- Job: join the two fine-focus knobs of a bench microscope, so that either hand can drive the reducing gears in the near coarse knob.
- Datum: middle of the arm, measured along the shaft.
- It runs inside the hollow coarse pinion, bore 4.7 mm, which turns separately.
- Near end: meets the shoulder of a small gear spindle at 30.5 mm. The spindle's knurled spigot, 2.02 mm in diameter and 5 mm long, points into the shaft.
- Far side: a bearing plate with a 3.5 mm bore lies at 43.5 to 45.4 mm. The knob's brass bush, bore 3.5 mm, covers 45.9 to 63.5 mm, with an M3 set screw at 58.5 mm.
- Torque: about 10 N mm. Two 10 N spring washers take 2 x 0.15 x 10 x 2.7 = 8, the gears about 2.
- Indoors, 5 to 40 °C, lightly greased.
- 4,000 a year.

The shaft only has to carry 10 N mm through a narrow bore, so it is a plain length of bright free-cutting steel bar, sawn to 94 mm.

- **Diameter 3.4 mm throughout.** It leaves 0.65 mm all round in the 4.7 mm pinion, so the coarse and fine drives don't rub, and 0.1 mm in the far bearing and bush. With no shoulder, it can be pushed through the pinion from the near side.
- **Near end.** A reamed 2 mm hole takes the 2.02 mm spigot as a press fit. It is 6.5 mm deep for a 5 mm spigot, so chips can't hold the shoulder off the end face. The wall round it is 0.7 mm.
- **Far end.** A flat 9 mm long and 0.35 mm deep lies under the set screw. The screw can't slip round it, and the burr it raises stays below the round surface, so the knob still pulls off.

The part in build123d (millimetres):

```python
"""Fine shaft."""

from math import radians, sin, tan
from build123d import *

CUT = Mode.SUBTRACT
DOWN = (0, 0, -1)
ACROSS = Plane.XZ  # outlines in (x, z); its normal is -y


def outline(points):
    """A face that looks up, through corners (x, y) or (x, y, radius)."""
    if sum(a[0] * b[1] - b[0] * a[1] for a, b in zip(points, [*points[1:], points[0]])) < 0:
        points = points[::-1]
    corners = []
    for before, (x, y, *r), after in zip([points[-1], *points], points, [*points[1:], points[0]]):
        at = Vector(x, y)
        a, b = ((Vector(p[:2]) - at).normalized() for p in (before, after))
        half = radians(a.get_angle(b) / 2)
        corners.append([at + a * (r[0] / tan(half)), at + (a + b).normalized() * (r[0] / sin(half) - r[0]), at + b * (r[0] / tan(half))] if r else [at])
    edges = []
    for corner, following in zip(corners, [*corners[1:], corners[0]]):
        edges += [Edge.make_three_point_arc(*corner)] if len(corner) == 3 else []
        edges += [Edge.make_line(corner[-1], following[0])]
    return Face(Wire(edges))


def prism(points, start, end, draft=0, on=Plane.XY, mode=Mode.ADD, blend=0):
    """Extrudes an outline from start to end, narrowing by the draft; blend rounds the edges at the end."""
    way = 1 if end > start else -1
    face, length = outline([(x, way * y, *r) for x, y, *r in points]), (0, 0, abs(end - start))
    solid = Solid.extrude_taper(face, length, draft) if draft else Solid.extrude(face, length)
    if blend:
        solid = solid.fillet(blend, solid.faces().sort_by(Axis.Z)[-1].edges())
    return add(Plane(on.offset(start).origin, on.x_dir, on.z_dir * way) * solid, mode=mode)


def block(x, y, z, draft=0, r=0, on=Plane.XY, mode=Mode.ADD, blend=0):
    corner = (r,) if r else ()
    return prism([(x[i], y[j], *corner) for i, j in ((0, 0), (1, 0), (1, 1), (0, 1))], *z, draft, on, mode, blend)


def revolved(outside, inside=(), mode=Mode.ADD):
    """A body about z from two rows of (diameter, z), both rising."""
    inside = inside or [(0, outside[0][1]), (0, outside[-1][1])]
    section = outline([(d / 2, z, *r) for d, z, *r in [*outside, *reversed(inside)]])
    return revolve(ACROSS * section, Axis.Z, mode=mode)


def tube(d, z0, z1):
    return [(d, z0), (d, z1)]


def drilled(at, along, d, depth, **more):
    return dict(at=tuple(at), along=tuple(along), d=d, depth=depth, **more)


def holes(rows):
    tools = []
    for h in rows:
        d, depth = h.get("ream", h["d"]), h["depth"]
        side = [(h["tap"], 0), (h["tap"], h["tap_depth"]), (d, h["tap_depth"])] if "tap" in h else [(d, 0)]
        if "countersink" in h:
            side = [(h["countersink"], 0), (d, (h["countersink"] - d) / 2)]
        section = outline([(0, -0.5), (side[0][0] / 2, -0.5), *((d / 2, z) for d, z in side), (d / 2, depth), (0, depth + 0.3 * d)])
        tools.append(Plane(h["at"], z_dir=h["along"]) * Solid.revolve(ACROSS * section, 360, Axis.Z))
    add(tools, mode=CUT)


BLOCK_W = 22
NEAR_KNOB, FAR_KNOB = BLOCK_W + 0.5, -BLOCK_W - 3.5
FINE_D = 3.5
FINE_END = 38
FINE_FLAT = 1.35
FINE_JOINT = 8
FINE_SHAFT = (FAR_KNOB - FINE_END, NEAR_KNOB + FINE_JOINT)
FINE_SHAFT_D = FINE_D - 0.1
FINE_SHAFT_HOLE = [drilled((0, 0, FINE_SHAFT[1]), DOWN, 1.8, 6.5, ream=2)]
FINE_FLAT_L = 9

with BuildPart() as shaft:
    revolved(tube(FINE_SHAFT_D, *FINE_SHAFT))
    holes(FINE_SHAFT_HOLE)
    block((FINE_FLAT, 3), (-3, 3), (FINE_SHAFT[0], FINE_SHAFT[0] + FINE_FLAT_L), mode=CUT)

result = shaft.part
```
